A small camera tilts on a pivot that staff lock by squeezing a slit clamp round it. The pivot stands out from a 4.76 mm steel cheek with a reamed 8 mm hole; take the cheek's inner face as datum. The clamp beside it is 10 mm thick with a 10 mm bore, and must turn freely when loose but not come off. The camera's barrel passes 12.6 mm from the cheek and mustn't be touched. Locked, the joint holds up to 2 N m, which the pivot has to pass to the cheek without turning. One per kiosk, 100 a year.

Stepped and round, the pivot is turned in one setting and parted off. Stainless 303 cuts well and needs no plating, which would upset the fits.

The journal is 9.96 mm in the clamp's 10 mm bore and 10.2 mm long for a 10 mm clamp, so the clamp turns freely with 0.2 mm of end play. A head 13 mm across keeps it on. The head is only 1.5 mm thick: journal and head together reach 11.7 mm from the cheek, 0.9 mm short of the camera.

The other end, 8.04 mm, is pressed into the 8 mm hole up to the journal's shoulder, with a 0.5 mm chamfer to start it. Even at a modest 100 MPa of contact pressure and a friction of 0.12 it resists 0.12 × 100 × π × 8² × 4.76 / 2 = 5.7 N m, well over the clamp's 2 N m.

CAD program (OpenSCAD, mm):

```openscad
// Camera bar. A headed stub, pressed into the pan bracket up to its shoulder.

$fn = 96;

LEAD_IN = 0.5;
TILT_BORE = 10;
TILT_PLAY = 0.04;
PAN_BRACKET_T = 4.76;
BAR_HEAD = [13, 1.5];  // diameter, thickness
BAR_PLAY = 0.1;
BAR_SEAT_D = 8;
BAR_GRIP = 0.04;
TILT_CLAMP_T = 10;
BAR_D = TILT_BORE - TILT_PLAY;
BAR_JOURNAL = TILT_CLAMP_T + 2 * BAR_PLAY;

module camera_bar() {
    seat_r = (BAR_SEAT_D + BAR_GRIP) / 2;
    top = PAN_BRACKET_T + LEAD_IN;

    rotate_extrude()
        polygon([
            // head
            [0, -BAR_JOURNAL - BAR_HEAD[1]],
            [BAR_HEAD[0] / 2, -BAR_JOURNAL - BAR_HEAD[1]],
            [BAR_HEAD[0] / 2, -BAR_JOURNAL],
            // journal, up to the shoulder
            [BAR_D / 2, -BAR_JOURNAL],
            [BAR_D / 2, 0],
            // press seat with its lead-in
            [seat_r, 0],
            [seat_r, top - LEAD_IN],
            [seat_r - LEAD_IN, top],
            [0, top]
        ]);
}

camera_bar();
```
